On a glove that measures finger bend, three sensor holders stand on the back of the hand, one behind each of three knuckles. This part stays on the glove and lets a holder be lifted off and set again.

- Above: a pad of loop tape, 11 mm wide and 28 mm long, under the holder. Datum: the pad's centre, with the fingertips toward plus.
- Below: stretchy glove material 0.8 mm thick, curved across the hand to a radius of about 80 mm.
- The glove folds over the knuckle, whose axis lies 18 to 20 mm ahead of the datum.
- The next holder's centre is 17 to 24 mm to the side.
- In use the sensor pulls with less than 0.1 N; the real load is peeling by hand.
- Keep the holder low. Expect sweat.
- 150 a year.

The pad above is loop, so this is nylon hook tape. It is 0.5 mm thick, which keeps the holder low. A plain rectangle, 15 × 26 mm, is laser-cut flat; 150 a year don't pay for a die.

The width gives 2 mm on each side of the 11 mm pad. Ten furrows between the hooks, 1.3 mm apart, span 11.7 mm, so the pad has hooks under its full width. Outside them about 1.4 mm of plain edge is left for stitching, which takes the peel. The ends have no plain edge, so there the stitches run across through the hooks; without them an end would lift with the holder.

At 26 mm the patch is 2 mm shorter than the pad. Set level with the pad's rear end, it stops 12 mm ahead of the datum and stays out of the fold at the knuckle.

It needs no forming. Across 15 mm the glove's curve rises only 15²/(8 × 80) = 0.35 mm, and the tape takes that as it is sewn down.

The part in build123d (millimetres):

```python
"""Back patch. y points to the fingertips; the origin is the patch's middle, 1 mm behind the pad's centre."""

import math
from build123d import *

TAPE = 0.5
HOOK_PITCH, HOOK_FURROW, SELVEDGE = 1.3, 0.12, 1.5  # its rows of hooks, and the plain edge that is stitched
TAPES = {"Back patch": (15, 26, 80), "Wide strip": (14, 24, 25), "Narrow strip": (14, 24, 14), "Wide tag": (14, 17, 20), "Narrow tag": (13, 17, 11),
         "Knuckle band": (25, 11, 100), "Index band": (23, 12, 36), "Short band": (15, 11, 19)}


def make_tape(kind):
    """Hook tape, curved to the glove; the crest of its underside is the y axis."""
    wide, long, radius = TAPES[kind]
    half = wide / 2 / (radius + TAPE / 2)
    with BuildPart() as tape:
        with BuildSketch(Plane.XZ):
            with BuildLine():
                under, over = (ThreePointArc([(r * math.sin(a), r * math.cos(a) - radius) for a in (-half, 0, half)]) for r in (radius, radius + TAPE))
                Line(under @ 0, over @ 0)
                Line(under @ 1, over @ 1)
            make_face()
            rows = int((wide - 2 * SELVEDGE) / HOOK_PITCH)
            pitch = math.degrees(HOOK_PITCH / (radius + TAPE))
            with Locations((0, -radius)), PolarLocations(radius + TAPE, rows + 1, 90 - rows * pitch / 2, rows * pitch, endpoint=True):
                Rectangle(2 * HOOK_FURROW, HOOK_PITCH / 3, mode=Mode.SUBTRACT)
        extrude(amount=long / 2, both=True)
    return tape.part


result = [make_tape(kind) for kind in TAPES if kind == 'Back patch'][0]
```
